A rotor swings this contact down through 36° to bridge two sprung jaws and carry 30 A at 240 V, and up again to open two gaps that must total at least 12 mm. Measured from the rotor's axis, the jaws are centred at 25 and 46 mm, each 11 mm long; they pinch at axis height, their lips end 4.1 mm above it with a 2.5 mm mouth, and their 0.6 mm gap may spread by 0.7 mm a side, while the rotor is a plastic bar of 7.4 to 7.7 mm radius with a blind seat 1.92 mm thick and 8.92 mm wide that ends 3 mm past the axis, and an earthed cover lies 46 mm above the axis. If one contact welds, that jaw alone resists 5.2 N m about the axis; 120,000 are needed a year.

The jaws' spread sets the thickness: 0.6 + 2 x 0.7 = 2 mm. The blade is blanked from hard copper strip, which conducts well and still resists bending.

Between the jaws at least 21 mm² carries the current, or 1.4 A/mm². The worst bending comes from a weld at the outer jaw: 5.2 N m / 46 mm = 113 N. On the 2 x 9 mm tang where it leaves the rotor, that gives 113 x 39.7 / 27 = 166 MPa, below the roughly 250 MPa at which hard copper yields.

The tip ends at 50 mm, so it covers about 9 mm of the outer jaw. Raised 36°, the lower edge stands 13.7 mm from the outer jaw and 3.6 mm from the inner one, 17.3 mm in all. That edge is bevelled from both faces to 0.8 mm, so it wedges the leaves apart gradually instead of butting against them. Barbs 9.4 mm across bite into the seat, with their steep sides facing outward against pull-out.

CAD program (CadQuery, mm):

```python
"""Blade."""

import math

import cadquery as cq

BLADE_T = 2
BLADE_L = 50
BLADE_TANG = 9
TANG_END = -3
BLADE_EDGE, BEVEL, BEVEL_W = [(17, -4.5), (BLADE_L, -8.5)], 0.6, 2.6  # the edge that enters the jaws
bevelled = True

start, end = map(cq.Vector, BLADE_EDGE)
corners = [(6.3, -6), *BLADE_EDGE, (BLADE_L, 4.5), (6.3, 6)]
blade = cq.Workplane("XY").polyline(corners).close().extrude(BLADE_T)
for (x, y), radius in zip(corners, [1, 10, 3, 7, 1]):
    blade = blade.edges(cq.selectors.NearestToPointSelector((x, y, BLADE_T / 2))).fillet(radius)

tang = (
    cq.Workplane("XY", origin=(TANG_END, 0, 0))
    .box(12, BLADE_TANG, BLADE_T, centered=(False, True, False))
    .edges("|Z")
    .fillet(1)
)

# barbs bite into the rotor
barb_high = (BLADE_TANG + 0.4) / 2
barb_low = barb_high - 2 / math.tan(math.radians(80))
barb = (
    cq.Workplane("XY")
    .polyline([(-1, -barb_low), (1, -barb_high), (1, barb_high), (-1, barb_low)])
    .close()
    .extrude(BLADE_T)
)
blade = blade.union(tang).union(barb).union(barb.translate((3, 0, 0)))

if bevelled:
    bevel = (
        cq.Workplane(cq.Plane(start + cq.Vector(0, 0, BLADE_T / 2), (0, 0, 1), start - end))
        .polyline([(BLADE_T / 2 - 1.5 * BEVEL, -BEVEL_W / 2), (BLADE_T / 2, -BEVEL_W / 2), (BLADE_T / 2, BEVEL_W)])
        .close()
        .extrude(-BLADE_L)
    )
    blade = blade.cut(bevel).cut(bevel.mirror("XY", (0, 0, BLADE_T / 2)))

result = blade
```
